Each camera housing on the robot is an aluminium tube, 114 mm high and cut to 100 mm across two flats, with walls of 3.5 mm round the curve and 5 mm at the flats. Both of its ends are closed by flat aluminium covers, 10 mm thick in front and 3 mm at the rear, drawn up by four M3 screws into 9 mm ribs on an 85 × 54 mm pattern. Seal those joints against dripping water between 0 and 40 °C and allow for reopening to service a camera: 160 seals a year.

The tube's end is all the land there is, and at 3.5 mm it is too narrow for an O-ring groove. A flat gasket with the same outline as the tube uses its full width.

I choose 1 mm EPDM, squeezed to about 0.8 mm. It stands up to water and can be used again after a cover has been off, which a liquid sealant can't. A soft, thick foam would let the cover tilt, and the camera with it.

The gasket widens round the four ribs, where 3.4 mm holes pass the M3 screws. The screws thus hold it in place during assembly. It is symmetrical, so it fits either end and either way up.

Laser cutting from sheet follows the thin band without a tool. The long curve between screws is where a leak would start, so that is where I would test. Under the 3 mm rear cover the gasket can't keep its squeeze there. Even at 1 MPa, a band 3.5 mm wide and 118 mm long pushes back with some 400 N, which would bend the cover outward by about 0.4 mm, twice the 0.2 mm of squeeze. I am therefore asking the designer of that cover to make it 8 mm thick, with M3 × 16 screws: it is then 19 times as stiff and bends by about 0.02 mm under the same load. I am also asking the designer of the tube to cut it 5 mm shorter at the rear to make up for it. Otherwise the housing, as it pans and tilts, would pass the loudspeaker box on the deck at about 22 mm instead of 25 mm, the least gap that is safe for fingers. Together the two changes add about 0.1 kg to each housing. The gasket's outline suits both, but I won't have the seals cut until both designers have agreed.

The model, in CadQuery, draws only the gasket:

```python
"""Pod gasket."""

import cadquery as cq

SEAL_T = 1
POD_D = 114
POD_W = 100
POD_PORTS = (85, 54)
POD_WALL = 3.5
POD_FLAT = 5
CLEAR = {2.5: 2.9, 3: 3.4, 4: 4.5, 5: 5.5, 6: 6.6, 8: 9}


def flatted_disc(diameter, width):
    """A circle with two flats."""
    return (
        cq.Workplane("XY")
        .circle(diameter / 2)
        .extrude(SEAL_T)
        .intersect(cq.Workplane("XY").rect(width, POD_D + 1).extrude(SEAL_T))
    )


def make_pod_gasket():
    """A circle with two flats; the hollow has a solid rib at each end of the flats."""
    outline = flatted_disc(POD_D, POD_W).edges("|Z").fillet(8)

    dx, dy = POD_PORTS
    ribs = (
        cq.Workplane("XY")
        .pushPoints([(dx / 2, -dy / 2), (dx / 2, dy / 2)])
        .circle(4.5)
        .extrude(SEAL_T)
    )
    room = (
        flatted_disc(POD_D - 2 * POD_WALL, POD_W - 2 * POD_FLAT)
        .cut(ribs)
        .cut(ribs.mirror("YZ"))
        .edges("|Z")
        .fillet(1.5)
    )

    ports = (
        cq.Workplane("XY")
        .rarray(dx, dy, 2, 2)
        .circle(CLEAR[3] / 2)
        .extrude(SEAL_T)
    )
    return outline.cut(room).cut(ports)


result = make_pod_gasket()
```
